- Levels a wafer chuck by finger: it lifts one of the three balls that the chuck stands on, 81 mm from the fixed one. Samples are up to 0.4° out of parallel.
- Datum: underside of the tilt plate, z = 0, and the screw's axis.
- Bronze bush in the plate: M6 × 0.5, from z 0 to 5. Its ends may serve as stops.
- Ball: Ø3.5, hardened, on the screw's upper end; centre at z 9.0 in mid-travel.
- Chuck: Ø10 recess over the ball; the nearest seat face is at z 9.8.
- Room for the fingers' grip: 16.6 mm outward to the chuck's rim, 18.3 mm inward to a ring. Handles pass at z −6.2 when the stage is lowest.
- It must not be possible to unscrew it by accident.
- Load: about 10 N down, plus a spring's share.
- 60 a year, two per instrument.

A 0.4° wedge asks for 81 × tan 0.4° = 0.57 mm of lift. The screw gives ±0.75 mm, or ±0.53°, and one turn of its 0.5 mm pitch tilts the chuck by only 0.35°.

The wheel is Ø30, about as large as the chuck's rim allows, with 1.6 mm to spare. It is 4 mm thick, so at its lowest it passes 0.7 mm above the handles.

The wheel's upper face stops the screw on the bush from below. From above a clip does so, in a Ø4 groove 6.5 mm over the wheel; without it the screw could be wound out. Everything above the thread must pass through the bush, so the tip is Ø5.2, under the thread's core of about 5.46. It holds the ball in a Ø3.48 socket, 2.1 mm deep, by a light press fit.

Stainless steel 304 runs well in bronze and needs no coating. Socket, thread, groove and head are turned in one chucking, so the ball runs true.

The model, in CadQuery:

```python
"""Tilt screw. Its head and a clip stop it on the two ends of its bush.
z = 0 is the wheel's upper face, in mid-travel 0.75 below the tilt plate's underside."""

import cadquery as cq

RUN = 0.05
DOWEL_GRIP = 0.02  # the ball's socket is so much under the ball's size
EDGE = 0.4
CHUCK_T = 18
CHUCK_TOP = 188
CHUCK_Z = CHUCK_TOP - CHUCK_T
CHUCK_HOLLOW = 8
TILT_T = 5
TILT_GAP = 2
TILT_Z = CHUCK_Z + CHUCK_HOLLOW - TILT_GAP - TILT_T
TILT_BALL_Z = 180
TILT_BALL = 3.5
TILT_M = 6
TILT_TRAVEL = 0.75
TILT_HEAD = (30, 4)
TILT_RELIEF = 1.5
TILT_TIP, BALL_SOCKET = 5.2, 2.1  # the tip that holds a ball, and its socket's depth
TILT_GROOVE, TILT_CLIP_T = 4, 0.7  # DIN 6799 clip, which stops a tilt screw on its bush
TILT_HEAD_Z, TILT_CLIP_Z, TILT_TIP_Z = TILT_Z - TILT_TRAVEL, TILT_Z + TILT_T + TILT_TRAVEL, TILT_BALL_Z - TILT_BALL / 2 + BALL_SOCKET


def outline(*points):
    """Half section of a turned piece through the points (diameter, z)."""
    return cq.Workplane("XZ").polyline([(d / 2, z) for d, z in points]).close()


tip, groove, (head, high) = TILT_TIP_Z - TILT_HEAD_Z, TILT_CLIP_Z - TILT_HEAD_Z, TILT_HEAD
screw = outline(
    (0, -high),
    (head - 2 * EDGE, -high),
    (head, -high + EDGE),
    (head, -EDGE),
    (head - 2 * EDGE, 0),
    (TILT_TIP, 0),
    (TILT_TIP, TILT_RELIEF),
    (TILT_M, TILT_RELIEF),
    (TILT_M, groove - RUN - 0.3),
    (TILT_M - 2 * 0.3, groove - RUN),
    (TILT_GROOVE, groove - RUN),
    (TILT_GROOVE, groove + TILT_CLIP_T),
    (TILT_TIP, groove + TILT_CLIP_T),
    (TILT_TIP, tip),
    (0, tip),
).revolve(360, (0, 0, 0), (0, 1, 0))

result = screw.faces(">Z").workplane(origin=(0, 0, tip)).hole(TILT_BALL - DOWEL_GRIP, BALL_SOCKET)
```
